Eight posts hold a drone's two decks 30 mm apart. An M3 screw enters each from below by 7 mm and from above by 6 mm, and depot staff will undo these screws many times. The load on the upper deck presses with 143 N at full thrust, and the four middle posts may have to carry all of it. Soft holders with 5.3 mm bores are pushed over four of the posts and must grip near the ends; at the nose, a neighbouring plate stands 3 mm from the post's axis. That makes 40,000 posts a year, for outdoor use.

A round post with a thread in each end is a bar-turning job, in bare 6061 aluminium. The ends are 5.5 mm across for 5 mm of length. That stretches the soft holders by 0.2 mm and leaves 0.25 mm to the plate at the nose. The ends are knurled, so that fingers can hold the post while its screw is tightened.

Between the ends it is waisted to 4.4 mm to save weight. The thinnest wall is where the waist passes over the end of the thread: (4.4² - 3²) x π / 4 = 8.1 mm². A quarter of 143 N puts 4.4 MPa on it.

Threads are 8 mm deep, at least 1 mm more than the screws reach, so a screw clamps the deck before it bottoms. The holes are drilled 2 mm deeper for the tap. Both ends are alike, and the post can't be fitted upside down.

CAD program (build123d, mm):

```python
"""Standoff. Its two ends are knurled."""

from build123d import *

STANDOFF_L, STANDOFF_D, STANDOFF_WAIST, STANDOFF_END, STANDOFF_THREAD = 30, 5.5, 4.4, 5, 8


def section(points):
    """Half of a turned section, from (radius, height) pairs."""
    with BuildSketch(Plane.XZ) as sketch:
        with BuildLine():
            Polyline(*points, close=True)
        make_face()
    return sketch.sketch


def standoff_outline():
    r, waist, c = STANDOFF_D / 2, STANDOFF_WAIST / 2, 0.2
    low = [(r - c, 0), (r, c), (r, STANDOFF_END), (waist, STANDOFF_END + 1.5)]
    return low + [(x, STANDOFF_L - z) for x, z in reversed(low)]


with BuildPart() as post:
    # M3 at both ends, each drilled 2 past its thread
    end = [(0, STANDOFF_THREAD + 2.75), (1.25, STANDOFF_THREAD + 2), (1.25, STANDOFF_THREAD), (1.5, STANDOFF_THREAD), (1.5, 0)]
    revolve(section(end + standoff_outline() + [(x, STANDOFF_L - z) for x, z in reversed(end)]), Axis.Z)

result = post.part
```
